A palm-sized robot needs a cab that shelters its controller and serves as the place where hands grip it. Measured in mm from the floor midway between the axles, x forward and z up, it stands on side plates that lie 21 to 24 from the middle; their tops run from (−12, 47.8) to (48.3, 43.5), behind that they rise to (−16, 82.5), and they have holes for 2.2 mm screws at (−27.8, 80.4) and (39.8, 39.5), whose tips end 16.3 and 16 from the middle. A hinged cover's tongue, 31.4 wide and up to z 82.7, passes between the rear screws, and a USB socket at x 36, z 50 must be reached from the front. The cab works indoors, stays below z 110 and takes 50 N down on its top and 20 N sideways at z 71; 50 are needed a year.

Stiffness against a squeezing hand matters most, and indoors PLA gives it cheaply. I print the cab on its roof: the 2.6 mm roof gets a smooth face, and the walls rise from it.

The 2 mm side walls have a lattice of 6 × 6 openings, 6 mm wide, so each level bar prints as a row of short bridges. The lattice weakens the wall, so the pillar behind it is 4 mm deeper inside, and the front corner is thickened too. The front stays open for the USB plug.

The walls stop 0.2 mm above the sills, and a push on the roof closes that gap. Two buttresses reach back to the rear screws, 16.2 mm from the middle, which clears the tongue by 0.5 mm a side. Tabs inside the sills take the front screws; their upper faces slope at 45°, so they print upside down without support. Small pads stand 0.25 mm proud at each screw, for the side plates to be drawn against.

CAD program (FreeCAD, mm):

```python
"""Cab."""

import math
import FreeCAD as App
import Part
from FreeCAD import Vector

HALF_W, WALL = 24, 3
INNER = HALF_W - WALL
TOWER_X, TOWER_Z = -16, 82.5
SILL_REAR, SILL_FRONT = (-12, 47.8), (48.3, 43.5)
CAB_PIVOT = (-27.8, 80.4)
CAB_SCREW = (39.8, 39.5)
GAP, LEAD_IN = 0.3, 0.5  # room between printed pieces, and a small set-back in the pillars' outlines
CAB_HALF, CAB_WALL, ROOF_Z, ROOF_T, ROOF_HALF, ROOF_FRONT, ROOF_R = 22, 2, 96.8, 2.6, 23, 37.7, 4
CAB_BACK_X, CAB_BACK_FOOT, CAB_FRONT_X, CAB_RAKE = -23.4, (-25, 84.3), 44.8, 12
LUG_IN, LUG_R, BUTTRESS_RAKE, BUTTRESS_LAP, EAVE_CHAMFER = 16.2, 3.3, 59, 3, 0.8
SILL_PLAY, TAB_IN, TAB_R, TAB_TOP, PAD_H = 0.2, 15.5, 3, 50, 0.25
PILLAR_FOOT, PILLAR_DEPTH, CORNER_W, CORNER_BAR, CORNER_DEPTH = 6, 4, 1.2, 1.4, 3.2
LATTICE_AT, LATTICE_COUNT, COLUMN_PITCH, ROW_PITCH = (-11.6, 93), 6, 7.7, 7.6
OPENING_W, OPENING_H, LAST_ROW_H = 6, 5.8, 4.2
PIT_X, PITS, PIT_PITCH, PIT_SIZE, SEAM_Z, SEAM_W = -21, 9, 4.6, (1.2, 1.8, 0.6), 88, 0.6
SMALL_PILOT = 1.8


def tan(degrees):
    return math.tan(math.radians(degrees))


def side(y, depth, *points):
    """A plate with its outline in x and z, from the upright plane y to the right of the middle, depth outward."""
    return outline(*[Vector(x, -y, z) for x, z in points]).extrude(Vector(0, -depth, 0))


def side_cylinder(y, depth, at, r):
    """A cylinder round the point at in x and z, from y to the right of the middle, depth outward."""
    return Part.makeCylinder(r, depth, Vector(at[0], -y - depth, at[1]), Vector(0, 1, 0))


def along(a, b, x):
    """The point of the line a to b at x."""
    return x, a[1] + (b[1] - a[1]) * (x - a[0]) / (b[0] - a[0])


def polar(centre, r, degrees):
    return centre[0] + r * math.cos(math.radians(degrees)), centre[1] + r * math.sin(math.radians(degrees))


def row(count, pitch):
    return [(k - (count - 1) / 2) * pitch for k in range(count)]


def outline(*points):
    """A face through the points."""
    return Part.Face(Part.makePolygon(list(points) + [points[0]]))


rake, eave_z, foot = tan(CAB_RAKE), ROOF_Z - ROOF_T, CAB_BACK_FOOT
sill = [(x, z + SILL_PLAY) for x, z in (SILL_REAR, SILL_FRONT)]
sill_rear, sill_front, wall_in = along(*sill, SILL_REAR[0] + GAP), along(*sill, CAB_FRONT_X), CAB_HALF - CAB_WALL
eave_x = CAB_FRONT_X - (eave_z - sill_front[1]) * rake

# Roof, its right half
a, b = Vector(CAB_BACK_X, 0, eave_z), Vector(CAB_BACK_X, -ROOF_HALF, eave_z)
c, d = Vector(ROOF_FRONT - ROOF_R, -ROOF_HALF, eave_z), Vector(ROOF_FRONT, ROOF_R - ROOF_HALF, eave_z)
e = Vector(ROOF_FRONT, 0, eave_z)
mid = Vector(*polar((ROOF_FRONT - ROOF_R, ROOF_R - ROOF_HALF), ROOF_R, -45), eave_z)
plan = Part.Wire([
    Part.LineSegment(a, b).toShape(),
    Part.LineSegment(b, c).toShape(),
    Part.Arc(c, mid, d).toShape(),
    Part.LineSegment(d, e).toShape(),
    Part.LineSegment(e, a).toShape(),
])
roof = Part.Face(plan).extrude(Vector(0, 0, ROOF_T))
eaves = [
    edge for edge in roof.Edges
    if abs(edge.CenterOfMass.z - eave_z) < 0.01 and edge.CenterOfMass.x > CAB_BACK_X + 1 and edge.CenterOfMass.y < -0.01
]
roof = roof.makeChamfer(EAVE_CHAMFER, eaves)

# Side wall, notched round the body's tower, with its lattice raked like the front pillar
wall = side(
    wall_in, CAB_WALL,
    (CAB_BACK_X, eave_z), foot, (CAB_BACK_X, TOWER_Z + GAP), (TOWER_X + GAP, TOWER_Z + GAP),
    sill_rear, sill_front, (eave_x, eave_z),
)
openings = []
for k in range(LATTICE_COUNT):
    high, drop = OPENING_H if k < LATTICE_COUNT - 1 else LAST_ROW_H, k * ROW_PITCH
    for i in range(LATTICE_COUNT):
        x, z = LATTICE_AT[0] + i * COLUMN_PITCH + drop * rake, LATTICE_AT[1] - drop
        openings.append(side(
            wall_in, CAB_WALL,
            (x, z), (x + OPENING_W, z), (x + OPENING_W + high * rake, z - high), (x + high * rake, z - high),
        ))
wall = wall.cut(openings)

# Against a hand's grip, the pillars behind and before the lattice are deeper inside
pillar = side(
    wall_in, -PILLAR_DEPTH,
    (TOWER_X + GAP, eave_z), (TOWER_X + GAP, TOWER_Z + GAP), sill_rear,
    along(*sill, sill_rear[0] + PILLAR_FOOT), (LATTICE_AT[0] - LEAD_IN, eave_z),
)
corner = outline(*[Vector(eave_x + x, y - CAB_HALF, eave_z) for x, y in (
    (0, 0), (CORNER_W, CAB_WALL / 2), (CORNER_W, CORNER_DEPTH),
    (-LEAD_IN, CORNER_DEPTH), (-CORNER_BAR, CAB_WALL), (-CORNER_BAR, CAB_WALL / 2),
)]).extrude(Vector(CAB_FRONT_X - eave_x, 0, sill_front[1] - eave_z))

# Rear wall
rear = side(
    0, ROOF_HALF,
    (CAB_BACK_X, ROOF_Z), (CAB_BACK_X, eave_z), foot, (foot[0] + CAB_WALL, foot[1]),
    (CAB_BACK_X + CAB_WALL, eave_z), (CAB_BACK_X + CAB_WALL, ROOF_Z),
)

# Buttress with the lug for the rear screw
top, front = eave_z - 0.5, CAB_BACK_X + BUTTRESS_LAP
lug = side_cylinder(LUG_IN, INNER - GAP - LUG_IN, CAB_PIVOT, LUG_R)
buttress = side(
    LUG_IN, INNER - GAP - LUG_IN,
    (CAB_BACK_X, top), polar(CAB_PIVOT, LUG_R, 90 + BUTTRESS_RAKE), polar(CAB_PIVOT, LUG_R, -45),
    (front, foot[1]), (front, top),
).fuse(lug).removeSplitter()

# Tab inside the sill for the front screw
tab = outline(*[Vector(CAB_SCREW[0] - TAB_R, y, z) for y, z in (
    (GAP - INNER, CAB_SCREW[1]), (-TAB_IN, CAB_SCREW[1]), (-TAB_IN, TAB_TOP - wall_in + TAB_IN),
    (-wall_in, TAB_TOP), (GAP - INNER, TAB_TOP),
)]).extrude(Vector(2 * TAB_R, 0, 0))
left = Vector(CAB_SCREW[0] - TAB_R, -TAB_IN, CAB_SCREW[1])
bottom = Vector(CAB_SCREW[0], -TAB_IN, CAB_SCREW[1] - TAB_R)
right = Vector(CAB_SCREW[0] + TAB_R, -TAB_IN, CAB_SCREW[1])
half_round = Part.Wire([Part.Arc(left, bottom, right).toShape(), Part.LineSegment(right, left).toShape()])
tab_end = Part.Face(half_round).extrude(Vector(0, TAB_IN + GAP - INNER, 0))

# Pads that the screws draw the side plate against
pads = [
    Part.makeCone(TAB_R - 0.1, TAB_R - 0.1 - PAD_H, PAD_H, Vector(x, GAP - INNER, z), Vector(0, -1, 0))
    for x, z in (CAB_PIVOT, CAB_SCREW)
]
half = roof.multiFuse([wall, pillar, corner, rear, buttress, tab, tab_end] + pads).removeSplitter()
pilots = [side_cylinder(TAB_IN, INNER - TAB_IN, at, SMALL_PILOT / 2) for at in (CAB_PIVOT, CAB_SCREW)]

# The eave runs out toward the rear wall
run_out = side(
    ROOF_HALF, -0.5,
    (CAB_BACK_X + CAB_WALL, eave_z), (CAB_BACK_X + 8, ROOF_Z), (CAB_BACK_X + CAB_WALL, ROOF_Z),
)

# Seam across the rear wall, between the buttresses
seam_at = (foot[0] + (CAB_BACK_X - foot[0]) * (SEAM_Z - foot[1]) / (eave_z - foot[1]), SEAM_Z)
seam = side(0, LUG_IN, *[polar(seam_at, SEAM_W / math.sqrt(2), angle) for angle in (0, 90, 180, 270)])
half = half.cut(pilots + [run_out, seam])
cab = half.fuse(half.mirror(Vector(0, 0, 0), Vector(0, 1, 0))).removeSplitter()

# Row of pits along the roof's rear edge
pits = [
    Part.makeBox(*PIT_SIZE, Vector(PIT_X - PIT_SIZE[0] / 2, y - PIT_SIZE[1] / 2, ROOF_Z - PIT_SIZE[2]))
    for y in row(PITS, PIT_PITCH)
]
result = cab.cut(pits).removeSplitter()
Part.show(result)
```
